A centrifuge's pockets suit 16 mm tubes. This adapter lets a pocket take thin blood tubes instead. Two go with each machine, in opposite pockets, so 8,000 a year are needed, and a pair must weigh alike.

Lengths run along the pocket from its tip.
- Pocket: smooth and round-ended, 17.2 mm across at the end and 18.6 at the mouth, 83.4 deep. It leans 31 degrees from the rotor's axis.
- Tubes: 13 x 100, and 13 x 75 on a separate plug that raises it 23.5. The plug is up to 13.1 across. Caps are 16 across and reach 8 down the tube.
- A full tube weighs up to 15 g. At 4,500 rpm its centre runs at radius 80.
- The neighbouring pocket's axis is 32 away at the mouth, with caps of 18.
- Put in and drawn out by hand; wiped with detergent or 70% ethanol.

Polypropylene withstands ethanol and detergent, and slides easily out of the pocket. The sleeve is injection moulded on one core pin, and a single cavity keeps a pair equal in weight.

Its outside follows the pocket with about 0.15 mm to spare a side. The bore goes from 13.3 to 13.9, which admits the tube and lets the core draw. The side walls, 1.8 to 2.2, are thus backed by the pocket.

A tube pulls 0.015 x 471² x 0.08 = 266 N. Along the pocket that is 266 x sin 31° = 137 N, or about 1 MPa on the floor. The load goes through the round end, because the cuff stays 0.6 above the pocket's mouth.

The cuff stands 9 proud for the fingers. The short tube's cap begins at 1.8 + 23.5 + 75 - 8 = 92.3, just inside the cuff's top at 92.4, so the cuff is 19 wide inside. The tip is cut flat by 0.5, which keeps the gate's stub off the pocket. There the floor is only 1.3 thick, and unbacked over a circle 5.7 across. Even if all 137 N came on that circle, spread evenly, the shear round its edge would be 137 / (π x 5.7 x 1.3) = 6 MPa. Bending is worse: in a flat disc held at its edge it would be 0.75 x 137 / (π x 1.3²) = 19 MPa. Polypropylene yields at about 30, so the floor bears it.

CAD program (OpenSCAD, mm):

```openscad
// Sleeve.

$fn = 96;

POCKET_D = 18.6;
POCKET_END_D = 17.2;
POCKET_L = 83.4;
SLEEVE_BORE = [13.3, 13.9];
SLEEVE_L = POCKET_L + 9;
CUFF_Z = POCKET_L + 2;
SLEEVE_FLOOR = 1.8;
GATE_FLAT = 0.5;
MOUTH_CHAMFER = 0.5;

// A solid of revolution from [r, z] corners.
module turned(profile) {
    rotate_extrude() polygon(profile);
}

// A round-bottomed solid that stands on its tip.
module thimble(end_d, mouth_d, length) {
    r = end_d / 2;
    turned(concat(
        [for (a = [0 : 360 / $fn : 90]) [r * sin(a), r - r * cos(a)]],
        [[mouth_d / 2, length], [0, length]]
    ));
}

r = POCKET_D / 2;

difference() {
    union() {
        thimble(POCKET_END_D - 0.3, POCKET_D - 0.3, CUFF_Z);
        // A cuff for the fingers, wide enough for the tube's cap
        turned([
            [0, CUFF_Z - 1.4], [r + 1.5, CUFF_Z - 1.4], [r + 1.7, SLEEVE_L],
            [r + 0.4, SLEEVE_L], [r + 0.2, CUFF_Z], [0, CUFF_Z]
        ]);
    }

    translate([0, 0, SLEEVE_FLOOR])
        thimble(SLEEVE_BORE[0], SLEEVE_BORE[1], CUFF_Z - SLEEVE_FLOOR);

    // Chamfer at the mouth of the bore, run on past both of its edges
    translate([0, 0, CUFF_Z - 1])
        cylinder(
            h = 2,
            r1 = SLEEVE_BORE[1] / 2 + MOUTH_CHAMFER - 1,
            r2 = SLEEVE_BORE[1] / 2 + MOUTH_CHAMFER + 1
        );

    // Flat on the tip
    translate([-r, -r, -1])
        cube([2 * r, 2 * r, 1 + GATE_FLAT]);
}
```
